This spring lifts a track-tensioning arm and sits round the arm's pivot tube, 38 mm outside, in a space 132 mm long. One end pushes under a 12 mm peg on the arm, 170 mm from the pivot; the other bears on a fixed 32 mm spacer, 200 mm behind and 34 mm below the pivot. The arm works from 64 down to 16 degrees above level, where about 60 Nm is wanted, with some lift left at the top; this arm needs one spring of this hand, for service at -30 °C.

A torsion spring fits round the tube and needs no brackets, since its straight legs reach peg and spacer directly. They are 190 and 223 mm long, about 25 mm beyond their contacts, so they can't slip off as the arm swings.

Wire of 9 mm on a mean radius of 27 mm, with a little over six turns, gives about 1 Nm per degree with the legs' own bending counted. Left free, the spring would hold the arm at 76 degrees. It is thus wound by 12 degrees at the top and by 60 at the bottom, for 60 Nm. The wire then bends at 32 × 60,000 / (π × 9³) = 840 MPa, and its curvature raises this by 14% to 960 MPa at the inside of the coil. That calls for high-tensile spring wire, which has at least 1,400 MPa at this size and bears 70% of it, 980 MPa.

The inside diameter of 45 mm shrinks by about 1 mm as it winds up, and still clears the tube. A pitch of 10 mm keeps the turns from rubbing.

The part in CadQuery (millimetres):

```python
"""Left tension spring. x runs forward and y up from the arm's pivot.
It is drawn as fitted, with the arm at 64 degrees and the spring wound by 12; it is made with its legs 12 degrees further apart."""

import math
import cadquery as cq

LEFT, RIGHT = (-1, 1)


def polar(radius, angle):
    return cq.Vector(radius * math.cos(math.radians(angle)), radius * math.sin(math.radians(angle)))


def heading(v):
    return math.degrees(math.atan2(v.y, v.x))


FRAME_TOP = 350
LUG_TOP = 22
PIVOT_Z = 262
ARM_L = 270
DAMPER_L = 285
SPACER_D = 32
ROAD_D = 140
ROAD_Z = LUG_TOP + ROAD_D / 2
ROAD = [cq.Vector(y, ROAD_Z) for y in (470, 670, 1066)]  # road wheels; only the first counts here, as the spacer's place is worked out from it
ARM_ANGLE = math.degrees(math.asin((PIVOT_Z - ROAD_Z) / ARM_L))
ARM_SPAN = polar(ARM_L, ARM_ANGLE).x + math.sqrt(DAMPER_L ** 2 - (PIVOT_Z - ROAD_Z) ** 2)
FEET = [ROAD[0], ROAD[0] + cq.Vector(ARM_SPAN, 0)]
PIVOTS = [foot + polar(ARM_L, ARM_ANGLE) for foot in FEET]
TENSION = cq.Vector(880, FRAME_TOP - 54)
TENSION_RANGE = (16, 64)
LIFT = {LEFT: TENSION_RANGE[1], RIGHT: TENSION_RANGE[0]}
PEG_R = 170
PEG_D = 12
SPRING_WIRE = 9
SPRING_R = 27
SPRING_TURNS = 6
SPRING_PITCH = 10
SPRING_TAIL = 20


def spring_legs(side):
    """Headings of a tension spring's legs in the side view: one bears under the arm's peg, the other on the rear pivot's spacer."""
    reach = (PIVOTS[0] - TENSION).Length
    return (180 - LIFT[side] + math.degrees(math.asin((SPRING_R + (PEG_D + SPRING_WIRE) / 2) / PEG_R)),
            heading(PIVOTS[0] - TENSION) % 360 - math.degrees(math.asin((SPRING_R + (SPACER_D + SPRING_WIRE) / 2 + 0.05) / reach)))


def spring_wrap(side):
    moving, fixed = spring_legs(side)
    return 360 * SPRING_TURNS + 180 + moving - fixed


SPRING_LEGS = (PEG_R + SPRING_TAIL, round((PIVOTS[0] - TENSION).Length) + SPRING_TAIL)


def make_tension_spring(side):
    """Wound along z from the leg that lifts the arm, as it sits on that side."""
    moving, fixed = spring_legs(side)
    path = cq.Wire.makeHelix(
        SPRING_PITCH, SPRING_PITCH * spring_wrap(side) / 360, SPRING_R, lefthand=True
    ).rotate(cq.Vector(0, 0, 0), cq.Vector(0, 0, 1), moving - 90)
    coil = (
        cq.Workplane(cq.Plane(origin=path.positionAt(0), normal=path.tangentAt(0)))
        .circle(SPRING_WIRE / 2)
        .sweep(path, isFrenet=True)
    )
    part = coil
    for end, length, angle in zip(("<Z", ">Z"), SPRING_LEGS, (moving, fixed)):
        leg = cq.Solid.extrudeLinear(coil.faces(end).val(), polar(length, angle))
        part = part.union(cq.Workplane(obj=leg))
    return part


result = make_tension_spring(LEFT)
```
